Four posts hold a robot car's battery above its 3 mm wooden deck. On each post lie a 1.6 circuit board and, on top of that, the 1.2 floor of the cell holder; deck, board and floor have 3.2 holes for M3 on the post's axis. Parts hang up to 5.9 below the board, the nearest of them 4.5 from the axis. A pupil may lift the whole car by the battery, 6.5 N, at worst on one post. The room is dry, and 8,000 are needed a year.

The hanging parts need 5.9, so a length of 8 leaves 2.1 above the deck and still keeps the battery low.

An M3 x 6 screw from each side enters 3.0 through the deck and 3.2 through board and floor. The tips stay 1.8 apart, so one thread tapped right through serves both ends.

Hexagon bar of 4.6 across its flats can be held with pliers and stays well within the 4.5 of room round the axis. It leaves only 0.8 of wall outside the thread. Brass holds a thread soundly in so thin a wall, and 6.5 N is a small load for it. C360 also cuts freely, which suits a part that is only faced, drilled and tapped.

The model, in CadQuery:

```python
"""Brass post."""

import math

import cadquery as cq

BRASS_POST = 8
BRASS_AF = 4.6

across = BRASS_AF
length = BRASS_POST

post = (
    cq.Workplane("XY")
    .polygon(6, across / math.cos(math.pi / 6))
    .circle(3 / 2)
    .extrude(length)
)

result = post
```
